- Carries a rotor motor on the end of a drone's carbon arm tube, 50 mm outside.
- Datum: where the rotor's axis crosses the tube's; x outward along the tube, z up.
- Motor: flat seat at z = 35; a 46 mm pilot reaching 2 mm lower; four M6 at (±25, ±35). Its shaft washer, 24 mm across, and screw hang down to z = 26.6.
- Speed controller: two M4 at (−66, ±22), same level. Power plug: one M4 at (−47, −36), from above.
- The tube has one level 5.1 mm cross hole, at x = 12 on left arms and −12 on right arms. It sets the motor upright. The same tube serves both sides, so it has a second hole at the other of these two places, 11° off level, which stays empty.
- On the rear arms two atomiser plates lie against it, 17 mm apart, on M5 at x −56, −10 and 36, z −35.5.
- Loads: 540 N of lift, 35 N m about the rotor's axis.
- 800 a year, one version for all four arms. Rain and spray.

Nearly every surface here runs along the tube: the bore, the flat top, the foot for the plates. That makes it a length of extrusion, and 800 a year carries the die. I use 6063-T6, sawn to 123 mm.

The section is a 3 mm collar round the tube under a top 84 mm wide and 4.5 mm thick. A 3 mm slit through the 17 mm foot lets three M5 screws close the collar. The same screws hold the atomiser plates. Carbon tube can slip in a clamp, so pads at each side carry a cross bolt as well. Both bolt positions are drilled, which lets one mount serve left and right.

Half the lift, 270 N, acts 18 mm out from the neck. It spreads over some 90 mm of length, but the recess for the motor's pilot thins 31 mm of that to 2.5 mm. The other 59 mm alone would bend with about 24 MPa, far below the alloy's yield of some 170 MPa. A 32 mm hole through the neck clears the shaft's washer and screw.

The part in FreeCAD (millimetres):

```python
"""Motor mount."""

import FreeCAD as App
import Part
from FreeCAD import Vector
from math import sin, tan

tube_d = 50
mount_from, mount_to, mount_top, mount_flange, mount_w, mount_ring = -75, 48, 35, 4.5, 84, 56
clamp_x, clamp_z, clamp_foot, clamp_w, clamp_slit = (-56, -10, 36), -35.5, -42, 17, 3
cross_bolt_x, cross_bolt_hole, mount_pad = {-1: -12, 1: 12}, 5.1, 30  # on the right arms, on the left arms
motor_screws = [(x, y) for x in (-25, 25) for y in (-35, 35)]
esc_screws, plug_screw = [(-66, -22), (-66, 22)], (-47, -36)
base_pilot = 46
lower_bearing_z = 33
sides = (-1, 1)


def rounded_path(points):
    """Lines through (point, radius) pairs, each corner rounded by its radius."""
    count, spans = len(points), []
    for i, (p, r) in enumerate(points):
        if not r:
            spans.append((p,))
            continue
        a, b = (points[i - 1][0] - p).normalize(), (points[(i + 1) % count][0] - p).normalize()
        half = a.getAngle(b) / 2
        spans.append((p + a * (r / tan(half)), p + (a + b).normalize() * (r / sin(half) - r), p + b * (r / tan(half))))
    edges = []
    for i, span in enumerate(spans):
        if len(span) == 3:
            edges.append(Part.Arc(*span).toShape())
        edges.append(Part.LineSegment(span[-1], spans[(i + 1) % count][0]).toShape())
    return Part.Wire(edges)


def outline(*points):
    """A face in the XY plane through (x, y) or (x, y, corner radius)."""
    return Part.Face(rounded_path([(Vector(p[0], p[1], 0), p[2] if len(p) > 2 else 0) for p in points]))


def disc(d):
    return Part.Face(Part.Wire([Part.makeCircle(d / 2)]))


def both_halves(points):
    """The points of the +x half, and their mirror images."""
    return [*points, *[(-p[0], *p[1:]) for p in reversed(points)]]


def slab(face, start, end):
    """A face in the XY plane drawn out along z."""
    return face.translated(Vector(0, 0, start)).extrude(Vector(0, 0, end - start))


def rod(start, end, d):
    start, end = Vector(*start), Vector(*end)
    return Part.makeCylinder(d / 2, (end - start).Length, start, end - start)


def block(xs, ys, zs):
    return Part.makeBox(xs[1] - xs[0], ys[1] - ys[0], zs[1] - zs[0], Vector(xs[0], ys[0], zs[0]))


clearance = {3: 3.4, 4: 4.5, 5: 5.5, 6: 6.6, 8: 8.4}


def mount_extrusion():
    """The section drawn in XY and extruded, then turned to run along x."""
    under = mount_top - mount_flange
    faces = [
        disc(mount_ring),
        outline(*both_halves([(mount_pad, -6, 1.5), (mount_pad, 6, 1.5)])),
        outline(*both_halves([(clamp_w / 2, clamp_foot, 1.5), (clamp_w / 2, -20)])),
        outline(*both_halves([(17, 15), (17, under, 2.5), (mount_w / 2, under, 1), (mount_w / 2, mount_top, 1)])),
    ]
    slabs = [slab(face, mount_from, mount_to) for face in faces]
    body = slabs[0].multiFuse(slabs[1:]).removeSplitter()
    body = body.cut(slab(disc(tube_d), mount_from, mount_to)).removeSplitter()
    # x to y, y to z, z to x
    turn = App.Placement(Vector(0, 0, 0), App.Rotation(Vector(1, 1, 1), 120))
    return body.transformed(turn.toMatrix())


def make_motor_mount():
    """A length of extrusion: a slit collar under a flat top, with two pads for the bolt that clocks it on the tube."""
    mount = mount_extrusion()
    mount = mount.cut(block((mount_from, mount_to), (-clamp_slit / 2, clamp_slit / 2), (clamp_foot, 0)))
    for s in sides:
        mount = mount.cut(slab(outline((36, s * 42), (mount_to, s * 23), (mount_to + 9, s * 23), (mount_to + 9, s * 50), (36, s * 50)), 26, 40))
    holes = [rod((0, 0, lower_bearing_z), (0, 0, 40), base_pilot + 0.1), rod((0, 0, 0), (0, 0, 40), 32)]
    holes += [rod((*p, 26), (*p, 40), clearance[6]) for p in motor_screws]
    holes += [rod((*p, 27), (*p, 40), 4) for p in esc_screws] + [rod((*plug_screw, 27), (*plug_screw, 40), clearance[4])]
    holes += [rod((x, -10, clamp_z), (x, 10, clamp_z), 5.2) for x in clamp_x]
    holes += [rod((x, -mount_pad, 0), (x, mount_pad, 0), cross_bolt_hole) for x in cross_bolt_x.values()]
    for hole in holes:
        mount = mount.cut(hole)
    return mount.removeSplitter()


result = make_motor_mount()
Part.show(result)
```
